Seven leads from inside a motor, three of 1.8 mm and four of 1.1 mm, pass through a metal shield and must not chafe on its edges. The passage is a curved slot 5 mm wide and 10 mm deep, with its centreline at radius 30.5 mm from the shaft axis and its end centres at 45° and 75°. On the box side a sensor flange of 52.4 mm diameter stands beside the slot, and a clamp head at 30° overhangs the shield with 2 mm of air under it. The winding may reach 140 °C, and the robot shakes the motor constantly. The part is pushed in from the box side without tools and has to stay there. Make 2,000 a year.

Soft silicone stands the heat of the winding and can be squeezed through the slot by hand. It is pressed in a mould that parts at the collar.

The body is 5.2 mm wide for the 5 mm slot, so it grips. Its wall is 1 mm, which leaves a passage 3.2 mm wide and about 19 mm long. The seven leads add up to 9.8 mm side by side, so they lie in one row with room to spare.

A collar 1 mm thick stops the bush on the box side. It passes under the clamp head with 1 mm left, and its inner edge, at radius 27 mm, clears the sensor flange by 0.8 mm. At the far end a bead stands 0.5 mm over each side of the slot. It folds in during fitting and then snaps out behind the shield.

The part in build123d (millimetres):

```python
"""Lead bush."""

import math
from build123d import *

REAR_NECK_L = 15
REAR_WEB = 5
BOX_SPIGOT_L = 5
LEAD_SLOT_R, LEAD_SLOT_W, LEAD_SLOT_FROM, LEAD_SLOT_ARC = 30.5, 5, 45, 30
BUSH_WALL, BUSH_COLLAR, BUSH_BEAD, BUSH_GRIP = 1, 1, 0.5, 0.2


def polar(radius, angle):
    return radius * math.cos(math.radians(angle)), radius * math.sin(math.radians(angle))


def lead_slot(width):
    with BuildSketch() as slot:
        SlotArc(Edge.make_three_point_arc(*[polar(LEAD_SLOT_R, LEAD_SLOT_FROM + k * LEAD_SLOT_ARC / 2) for k in range(3)]), width)
    return slot.sketch


with BuildPart() as liner:
    extrude(lead_slot(LEAD_SLOT_W + BUSH_GRIP), BOX_SPIGOT_L + REAR_WEB, dir=(0, 0, 1))
    with BuildSketch(Plane.XY.offset(BOX_SPIGOT_L + REAR_WEB)):
        add(lead_slot(LEAD_SLOT_W + 2 * BUSH_BEAD))
    extrude(amount=BUSH_COLLAR, dir=(0, 0, 1))
    extrude(lead_slot(LEAD_SLOT_W + 2 * BUSH_COLLAR), BUSH_COLLAR, dir=(0, 0, -1))
    extrude(lead_slot(LEAD_SLOT_W + BUSH_GRIP - 2 * BUSH_WALL), REAR_NECK_L, both=True, mode=Mode.SUBTRACT)

result = liner.part
```
